Each end of a sideboard is an open frame with one upright board in its middle. The board stiffens the frame and holds the end of a low shelf and of the stretcher beneath it.

Datum: lower end of the board, its centre line, the inner face (mm).
- Top and floor rails are 712 apart, each bored for two 8 mm dowels at ±32, 9 from the inner face; 16 of each dowel enters this board.
- The uprights leave a window 290 wide, which should stay partly open on both sides.
- Shelf: two 8 mm dowels, 13 into the inner face, at height 101.5 and ±32.
- Stretcher: two more, 13 in, at height 71 and ±9.
- Both long edges get 2 mm lippings.
- The rails are 23 thick at the window.
- Load: up to 185 N down from the shelf end.
- Humidity 35 to 65%. Quantity: 600 a year.

Dowels hold this board across its width at both ends, in rails that do not change length. Solid oak about 150 mm wide would move roughly 2 mm over the five points of moisture that this humidity range brings and strain those joints, so the board is oak-veneered plywood.

It is 18 mm thick, which centres the end dowels 9 mm from the inner face and keeps the board thinner than the rails. The 13.5 mm bores for shelf and stretcher leave 4.5 mm behind them, so the outer face stays whole.

Cut 144 mm wide, it finishes at 148 with its lippings. That holds the 64 mm dowel pairs well inside the edges and leaves 71 mm of open window on each side. Four dowels share 185 N, under 50 N each. The board is sawn to size, bored for the shelf on the router and end-bored in a jig.

CAD program (CadQuery, mm):

```python
"""Slat, lying along x: its lower end is at x = -356, its centre line at y = 0, its inner face at z = 0."""

import cadquery as cq

LIP = 2                                      # thickness of the edge lippings
BOARD = 18
FRAME_H = 800
MEMBER_W = 44
GLIDE_H = 6
FRAME_Z = GLIDE_H + FRAME_H / 2
SLAT_L, SLAT_W, SLAT_T = FRAME_H - 2 * MEMBER_W, 148, BOARD
SHELF_TOP, SHELF_T = 164, 25
STRETCHER_W = 36                             # square rail under the middle of the shelf
DOWEL_D = 8
DOWEL_L = 32
GLUE_ROOM = 0.5
IN_FACE = 13
SLAT_DOWEL_PITCH = 64
PAIR_PITCH = 18
BOTH = (-1, 1)

length = SLAT_L
width = SLAT_W - 2 * LIP
thickness = SLAT_T

end_holes = [(k * SLAT_DOWEL_PITCH / 2, 0) for k in BOTH]
face_holes = (
    [(SHELF_TOP - SHELF_T / 2 - FRAME_Z, k * SLAT_DOWEL_PITCH / 2) for k in BOTH]
    + [(SHELF_TOP - SHELF_T - STRETCHER_W / 2 - FRAME_Z, k * PAIR_PITCH / 2) for k in BOTH]
)

result = (
    cq.Workplane("XY", origin=(0, 0, -thickness))
    .box(length, width, thickness, centered=(True, True, False))
    .faces("<X").workplane(origin=(0, 0, -thickness / 2))
    .pushPoints(end_holes).hole(DOWEL_D, DOWEL_L / 2 + GLUE_ROOM)
    .faces(">X").workplane(origin=(0, 0, -thickness / 2))
    .pushPoints(end_holes).hole(DOWEL_D, DOWEL_L / 2 + GLUE_ROOM)
    .faces(">Z").workplane(origin=(0, 0, 0))
    .pushPoints(face_holes).hole(DOWEL_D, IN_FACE + GLUE_ROOM)
)
```
